Needed: the top of a quadcopter's camera cage, 500 a year. Datum: aircraft centre, x left, y aft, in mm.

- It lies on two side plates, from x = 19.5 to 22.5 on each side. Their top edges run from y = -109.5 to -72.5 and then slope down aft at 45°.
- M3 threads, 3 mm deep, sit level with those edges at (±17.8, -102) and (±17.8, -79).
- A loose back plate, 2 mm thick, lies on the slope. Outside x = ±17.5 it reaches the slope's head. Between x = 10.5 and 17.5 its upper corner ends at y = -69.6, just under the level of this part's underside. This part must keep it from lifting. Tabs on the side plates, in slots of the back plate, stop it from sliding, and the front edge of the frame's top plate catches its foot.
- The camera tilts up to 30°. Its lens front is then at y = -114, 11 mm below this part, and needs a free view upward.
- Crash knocks, dry weather, low cost.

A flat part with four screws and no fine detail suits routing, here from 3 mm phenolic laminate. With the 3 mm threads below, an M3 x 6 screw fills the joint exactly.

The front edge stops at y = -111, behind the lens at full tilt, so the roof stays out of the upward view. In plan the part is two side strips joined by a crossbar between about y = -98 and -82. The strips cover the side plates out to x = ±24.5, and the crossbar keeps them from spreading.

At the rear the strips end 0.1 mm short of the slope's head, where the back plate butts. From there two fingers, x = 11.5 to 16, run on to y = -69. They pass over the back plate's upper corner by 0.6 mm and trap it. The back plate therefore needs no screws of its own.

CAD program (CadQuery, mm):

```python
"""Cage roof."""

from math import cos, radians, sin
import cadquery as cq

SIDES = (1, -1)  # left, right
M3_CLEAR = 3.2
BUTTON_H = 1.65  # head of ISO 7380 M3: the aircraft stands on these
BOTTOM_T = 3
ARM_T = 5
MID_T = 2.5
ROOF_T = 3
POST_L = 33
CAGE_H = 52
Z_BOTTOM = BUTTON_H
Z_ARM = Z_BOTTOM + BOTTOM_T
Z_MID = Z_ARM + ARM_T
Z_BAY = Z_MID + MID_T
Z_TOP = Z_BAY + POST_L
FRONT, REAR = -1, 1
RAMP_Y = -61
RAMP_ANGLE = 45
SHOULDER_H = Z_TOP - Z_ARM  # the top plate bears here and clamps the side plate to the floor
RAMP_L = (CAGE_H - SHOULDER_H) / sin(radians(RAMP_ANGLE))
ROOF_REAR_Y = RAMP_Y - RAMP_L * cos(radians(RAMP_ANGLE))
ROOF_HALF, FINGER_XS, FINGER_L = 24.5, (11.5, 16), 3.5  # two fingers of the roof hold the back plate on its tabs
ROOF_EDGE = [(8.5, -98, 3), (14.5, -111, 3), (ROOF_HALF, -110, 4), (ROOF_HALF, ROOF_REAR_Y - 0.1, 1), (FINGER_XS[1], ROOF_REAR_Y - 0.1, 1.3),
             (FINGER_XS[1], ROOF_REAR_Y + FINGER_L, 0.5), (FINGER_XS[0], ROOF_REAR_Y + FINGER_L, 0.5), (7.5, -82, 3)]
RAIL_Y = -90.5
ROOF_SCREW_X, ROOF_SCREW_PITCH = 17.8, 23
ROOF_SCREWS = [(ROOF_SCREW_X, RAIL_Y + end * ROOF_SCREW_PITCH / 2) for end in (FRONT, REAR)]


def rounded(rows, thickness):
    """A plate through rows of (x, y, corner radius)."""
    body = cq.Workplane("XY").polyline([row[:2] for row in rows]).close().extrude(thickness)
    for x, y, radius in rows:
        if radius:
            corner = cq.selectors.NearestToPointSelector((x, y, thickness / 2))
            body = body.edges("|Z").edges(corner).fillet(radius)
    return body


def other_side(rows):
    return [(-x, *rest) for x, *rest in rows]


def whole(half):
    """The outline that is symmetric about x = 0, from its left half."""
    return half + other_side([row for row in half if row[0]])[::-1]


def pairs(*points):
    return [(side * x, y) for x, y in points for side in SIDES]


plate = (
    rounded(whole(ROOF_EDGE), ROOF_T)
    .faces(">Z")
    .workplane(origin=(0, 0, 0))
    .pushPoints(pairs(*ROOF_SCREWS))
    .hole(M3_CLEAR)
)

result = plate
```
